- Carries one end of the hinge pin of a small flap in an instrument's front; the flap swings 98° outwards and down.
- Datum: the pin's axis. The pin is 3 mm stainless steel and runs through the flap and both blocks.
- Behind the axis, at 6.5 mm, is the flat housing wall the block mounts on. It is about 4.3 mm thick, with two 3.4 mm holes, 8 and 16 mm above the axis.
- The flap's inner skin passes about 3.5 mm from the axis: in front when shut, underneath when open. When shut, its lower edge lies about 3.3 mm in front of the axis and 5.4 mm below it.
- Sideways, the flap's rib and side wall leave 14.6 mm. The wall's holes lie 6.7 mm from the rib.
- Load: an estimated 2 N as the flap is pushed open, shared by two blocks.
- Indoors; 2,400 a year.

What decides the shape is the flap's skin, which sweeps round the pin only 3.5 mm away. The block reaches 3.1 mm in front of the axis and below it. A square corner there would stand 4.4 mm out and foul the skin, so it is rounded by 3 mm. That leaves 1.55 mm of metal round the reamed 3.1 mm bore, ample for a newton or two in aluminium.

A flat underside would stop the flap at about 91°, short of its 98°. At 98° the skin's lower edge lies 5.8 mm behind the axis and only 2.5 mm below it, which would be about 0.6 mm inside a flat underside. So the underside is bevelled, from 3.1 mm below the axis right under the pin to 1.6 mm below it at the wall. That clears the skin by about 0.3 mm and still leaves nearly 1.5 mm round the bore.

Above the pin the block steps back to a 6.5 mm thick upright against the wall. Two M3 threads go right through it, and M3 x 10 screws from behind the wall get about 5.7 mm of thread.

The 12.4 mm width leaves about 0.5 mm at the rib and 1.7 mm at the flap's side, and gives the pin a long bearing. The profile is constant across the width, so it is milled from one side; the threads need a second set-up.

CAD program (build123d, mm):

```python
"""Hinge block."""

from functools import cache
from math import radians, tan
from build123d import *

UP = (0, 0, 1)
BACK = (0, 1, 0)
CUT = Mode.SUBTRACT
RECESS_Y = -218
PIVOT_Y = -224.5
BLOCK_W = 12.4
BLOCK_SCREWS = (8, 16)


def slope(degrees):
    return tan(radians(degrees))


def at(point, way=UP):
    return Location(Plane(point, z_dir=way))


def facing(y, points, origin=(0, 0)):
    """A pattern (x, z) on a face that looks along y."""
    return [(origin[0] + x, y, origin[1] + z) for x, z in points]


def boss(points, way, d, height, taper=0, mode=Mode.ADD):
    with Locations(*[at(p, way) for p in points]):
        stand = (Align.CENTER, Align.CENTER, Align.MIN)
        Cone(d / 2, d / 2 - height * slope(taper), height, align=stand, mode=mode) if taper else Cylinder(d / 2, height, align=stand, mode=mode)


def drill(points, way, d, depth, taper=0):
    """Holes into a face that looks toward way."""
    boss(points, -Vector(way), d, depth, taper, CUT)


@cache
def make_hinge_block():
    back = RECESS_Y - PIVOT_Y
    with BuildPart() as block:
        with BuildSketch(Plane.YZ) as outline:
            # The underside rises toward the wall, clear of the open flap's skin
            Polygon((-3.1, -3.1), (0, -3.1), (back, -1.6), (back, 20), (0, 20), (0, 8), (-3.1, 3), align=None)
            fillet(outline.vertices().sort_by_distance((-3, -3, 0))[0], 3)
            fillet(outline.vertices().sort_by_distance((0, 8, 0))[0], 4)
            Circle(3.1 / 2, mode=CUT)
        extrude(amount=BLOCK_W / 2, both=True)
        drill(facing(back, [(0, z) for z in BLOCK_SCREWS]), BACK, 3, 8)
    return block.part


result = make_hinge_block()
```
